- A gearmotor's shaft leaves a sealed housing under water and carries a pinion on its end. This part supports the shaft beside the pinion and keeps grit away from the shaft seal.
- Shaft: 8 mm, stainless, 200 rpm, both ways.
- Housing: a nose of 20 mm outside diameter with a 16.5 mm bore. From the nose's end face it is 11.3 mm inward to the lip seal.
- Pinion: its inner face turns 1.4 mm outside the nose's end face.
- Side load: 160 N at the motor's rated torque, from 91 N at the pinion; twice that for a moment in a jam.
- Surroundings: pool water with fine sand, up to 35 °C. No maintenance.
- 50,000 pieces a year.

A plain bearing is enough at 200 rpm. Acetal runs on stainless steel in water without rusting, and it moulds to size in one shot.

The bush is 9 mm long over its flange. At 160 N the pressure is about 2.4 MPa (160 / (8 x 8.3)). The bore is 8.14 mm. The outside is 16.59 mm, a press fit of 0.09 mm in the nose, with a tapered lead-in at its inner end. The flange, 18.8 mm across and 1 mm thick, stops it on the nose's face and leaves 0.4 mm to the pinion.

A solid ring would have over 4 mm of wall and sink as it cools. I core it with a ring-shaped pocket, open toward the seal, which leaves two walls of about 1.5 mm. The inner 3 mm of the nose stay free, so the bush never touches the seal. Grit can only come along the shaft, through the running gap of 0.07 mm a side, and it doesn't cross the pocket on its way. So grease in the pocket alone wouldn't stop it: the gap and the free 3 mm in front of the seal must be packed with grease too, before the bush is pressed in. The pocket is their store.

CAD program (CadQuery, mm):

```python
"""Nose bush. Carries the drive shaft beside its pinion, and keeps the grit from the seal; the ring-shaped pocket is packed with grease."""

import cadquery as cq

SHAFT_D = 8
NOSE_D = 20
NOSE_BORE = 16.5
NOSE_BUSH_LENGTH = 9

inner, outer, end = SHAFT_D / 2 + 0.07, NOSE_BORE / 2 + 0.045, 1 - NOSE_BUSH_LENGTH

result = (
    cq.Workplane("XZ")
    .polyline([
        (inner, end + 0.4), (inner + 0.4, end), (inner + 1.4, end), (inner + 1.5, -1.5),
        (outer - 1.5, -1.5), (outer - 1.4, end), (outer - 0.4, end), (outer, end + 0.7),
        (outer, 0), (NOSE_D / 2 - 0.6, 0), (NOSE_D / 2 - 0.6, 1), (inner + 0.3, 1), (inner, 0.7),
    ])
    .close()
    .revolve(360, (0, 0), (0, 1))
)
```
